This frame ties motor, board, cell and detachable head together in an electronic pipette's handle. Datum: axis at the handle's lower edge; x right, y back, z up.

- Head: an M18×1 union nut, z −6 to −1, clamps a Ø16.6 rim upward with 140 N against 790 N·mm of rocking; Ø14 stem and ejector ring enter to z 7.4.
- Shells: Ø17.6 mouth at z 0; bosses 2 mm apart, 2.2 mm screws, x ±8.2, z 18; room x ±10.4.
- Motor: Ø20×15 above z 34.5; boss Ø7.2; M2 screws (6, 9.6), (−6, −9.6).
- Lead screw: Ø3; its rearward Ø2 pin travels z 11.8–29.8, never turning.
- Ejector rod Ø2.5: y −5.5 below z 18.5, y −12.5 above z 30.6; drops 5 mm; spring seat z 34.4.
- Cell 18×7×35: front y 4, bottom z 52.
- Board: rear y −9; screws (x, z) (7.6, 53.5), (−7.6, 90).

5,000 yearly; 5–40 °C.

Head, motor and lead screw must share one axis, so the lower half is a single tube. It is moulded in PA6-GF30, whose glass stiffens the thin upper arms. One side core forms the bore: Ø14.36 at the mouth, a step at z 7.7, then down to Ø7.36 at the motor. The core draws out downward, and the motor's boss is centred within 0.08 mm a side.

The rear slot is 20.06 mm long: 18 mm of travel plus the 2 mm pin, so its ends are hard stops. A 2.8 mm window in front lets the cranked rod into the tube.

With 10.4 mm to each side, no strut fits beside a Ø20 motor. A spine 7 mm wide and 2.1 mm thick climbs behind it, 0.3 mm clear. It carries a 1.5 mm shelf, 1 mm behind the lead screw. Cheeks 4 mm deep locate the cell, and two posts reach forward to the board. Lugs 2 mm thick fill the gap between the shells' bosses.

The part in CadQuery (millimetres):

```python
"""Frame."""

import math

import cadquery as cq

DRAFT, FINE = 1, 0.5  # degrees: usual, and on faces that others rest on
PILOT = 1.8
CLEAR = 2.4
BOSS = 4.6
PLAY = 0.2
STROKE = 15.7
BLOW_OUT = 2.3
HEAD_Z = 52.5
WALL = 1.5
CASE_TOP = 62.5
STOP_RIB = 27.5
CUSHION_GAP = 0.8
CHANNEL_TOP = 2 * WALL + CUSHION_GAP
BEAM = CHANNEL_TOP + WALL
BAR_Z = STOP_RIB + WALL + BLOW_OUT
PUSHROD_LENGTH = 60
STEM = 14
STEM_LENGTH = 28
STEM_FOOT = 5.5
STEM_Z = CASE_TOP - STEM_FOOT
THREAD = 18
THREAD_LENGTH = 5
HANDLE_Z = HEAD_Z + STEM_Z + STEM_LENGTH
SHELL_SCREWS = [(-8.2, 18), (8.2, 18)]
LUG = 1
FRAME_HALF, FRAME_DEPTH, FRAME_FLANGE, BARREL, BARREL_TOP, WAIST, MOTOR_Z, MOTOR_SEAT = 10.3, 12.4, 19.6, 17.4, 9.4, 11, 34.5, 2
MOTOR_BOSS = 7.2
MOTOR_SCREWS = [(6, 9.6), (-6, -9.6)]
SCREW_FOOT = 5
CROSS_PIN = 2
SCREW_Z = HEAD_Z + BAR_Z + BEAM + PUSHROD_LENGTH - HANDLE_Z
PIN_Z = SCREW_Z + SCREW_FOOT / 2
ROD = 2.5
ROD_Y = -12.5
ROD_LOW = 7.4
BOARD_Y = -9
BOARD_LOW = 50.5
POSTS = [(7.6, 53.5), (-7.6, 90)]
SPINE, SHELF_Y, POST, CELL = 7, 2.5, 4.8, (18, 7, 35)


def lean(length, taper=DRAFT):
    """How far a drafted wall moves sideways over a length."""
    return length * math.tan(math.radians(taper))


def turned(*points):
    """A round body about Z from its (radius, height) outline."""
    return cq.Workplane("XZ").polyline(points).close().revolve(360, (0, 0, 0), (0, 1, 0))


def motor_seat():
    low, nose = MOTOR_Z - MOTOR_SEAT, ROD_Y - 1.8  # the button's spring stands on the nose
    thin = lean(-nose, FINE)
    seat = (
        cq.Workplane("YZ")
        .polyline([(nose, low + thin), (0, low), (-nose, low + thin),
                   (-nose, MOTOR_Z - thin), (0, MOTOR_Z), (nose, MOTOR_Z - thin)])
        .close()
        .extrude(FRAME_HALF + 1, both=True)
    )
    pads = (  # flat pads under the motor's ears
        cq.Workplane("XY", origin=(0, 0, low))
        .pushPoints(MOTOR_SCREWS)
        .circle(BOSS / 2)
        .extrude(MOTOR_SEAT)
    )
    # outline, notched for the screws and the ejector rod
    half = [(2.8, nose), (5.5, -FRAME_DEPTH), (8.2, -10.4), (FRAME_HALF, 0), (8.2, 10.4), (5.5, FRAME_DEPTH)]
    outline = (
        cq.Workplane("XY", origin=(0, 0, low))
        .polyline(half + [(-x, y) for x, y in reversed(half)])
        .close()
        .extrude(MOTOR_SEAT)
    )
    for x, y, width in [(*place, 2.2) for place in MOTOR_SCREWS] + [(0, ROD_Y, ROD + 0.2)]:
        notch = (
            cq.Workplane("XY", origin=(x, 1.2 * y, low - 1))
            .slot2D(0.4 * abs(y) + width, width, 90)
            .extrude(MOTOR_SEAT + 2)
        )
        outline = outline.cut(notch)
    return seat.union(pads).intersect(outline)


def frame_bore():
    low, step = -1 - THREAD_LENGTH, ROD_LOW + 0.3
    return turned((0, low), (STEM / 2 + 0.18, low), (STEM / 2 + 0.06, step), (MOTOR_BOSS / 2 + 0.33, step), (MOTOR_BOSS / 2 + 0.08, MOTOR_Z), (0, MOTOR_Z))


spigot, seat, shelf = -1 - THREAD_LENGTH, MOTOR_Z - MOTOR_SEAT, SHELF_Y + WALL
arm = 2 * (FRAME_HALF + POSTS[1][0])
frame = turned((0, spigot), (THREAD / 2, spigot), (THREAD / 2, -1), (FRAME_FLANGE / 2, -1), (FRAME_FLANGE / 2, 0), (BARREL / 2, 0),
               (BARREL / 2, BARREL_TOP - 0.5), (WAIST / 2, BARREL_TOP), (WAIST / 2, seat + 1), (0, seat + 1))

# lugs, clamped between the shells
lugs = (
    cq.Workplane("XZ")
    .pushPoints([(0, SHELL_SCREWS[0][1])])
    .slot2D(20.4, BOSS + 0.6)
    .pushPoints(SHELL_SCREWS)
    .circle(CLEAR / 2)
    .extrude(LUG, both=True)
)
frame = frame.union(lugs).union(motor_seat())

# spine behind the motor
spine_low = MOTOR_Z - 0.5
spine = (
    cq.Workplane("XZ", origin=(0, FRAME_DEPTH, 0))
    .center(0, (spine_low + BOARD_LOW) / 2)
    .rect(SPINE, BOARD_LOW - spine_low)
    .extrude(FRAME_DEPTH - FRAME_HALF)
)
frame = frame.union(spine)

# floor under the cell
floor = (
    cq.Workplane("XY", origin=(0, 0, BOARD_LOW))
    .polyline([(-CELL[0] / 2, SHELF_Y), (CELL[0] / 2, SHELF_Y), (SPINE / 2, FRAME_DEPTH), (-SPINE / 2, FRAME_DEPTH)])
    .close()
    .extrude(WALL)
)
frame = frame.union(floor)

# shelf for the cell, with the board's posts
arm_top = POSTS[1][1] + arm / 2
for width, low, top, x in ((2 * FRAME_HALF, BOARD_LOW, 83, 0), (arm, 80, arm_top, POSTS[1][0])):
    plate = (
        cq.Workplane("XZ", origin=(0, shelf, 0))
        .center(x, (low + top) / 2)
        .rect(width, top - low)
        .extrude(WALL)
    )
    frame = frame.union(plate)

# cheeks that locate the cell and stiffen the shelf
for side, top in ((-1, POSTS[1][1]), (1, 83)):
    cheek = (
        cq.Workplane("ZX", origin=(0, shelf, 0))
        .center((BOARD_LOW + top) / 2, side * (FRAME_HALF - 0.55))
        .rect(top - BOARD_LOW, 1.1)
        .extrude(4, taper=DRAFT)
    )
    frame = frame.union(cheek)

posts = (
    cq.Workplane("XZ", origin=(0, SHELF_Y, 0))
    .pushPoints(POSTS)
    .circle(POST / 2)
    .extrude(SHELF_Y - BOARD_Y, taper=DRAFT)
)
pilots = (
    cq.Workplane("ZX", origin=(0, BOARD_Y, 0))
    .pushPoints([(z, x) for x, z in POSTS])
    .circle(PILOT / 2 + lean(9.5, FINE))
    .extrude(9.5, taper=FINE)
)
frame = frame.union(posts).cut(pilots).cut(frame_bore())

# window for the ejector rod
window_low, window_top = ROD_LOW - 0.3, 24
window = (
    cq.Workplane("ZX", origin=(0, -12, 0))
    .center((window_low + window_top) / 2, 0)
    .rect(window_top - window_low + 2 * lean(10), ROD + 0.3 + 2 * lean(10))
    .extrude(10, taper=DRAFT)
)
frame = frame.cut(window)

# slot for the cross pin: its ends are the stroke's hard stops
pin_slot = (
    cq.Workplane("XZ", origin=(0, 12, 0))
    .center(0, PIN_Z + (STROKE - BLOW_OUT) / 2)
    .slot2D(STROKE + BLOW_OUT + CROSS_PIN + 0.06 + 2 * lean(10, FINE), CROSS_PIN + PLAY + 2 * lean(10, FINE), 90)
    .extrude(10, taper=FINE)
)
frame = frame.cut(pin_slot)

result = frame
```
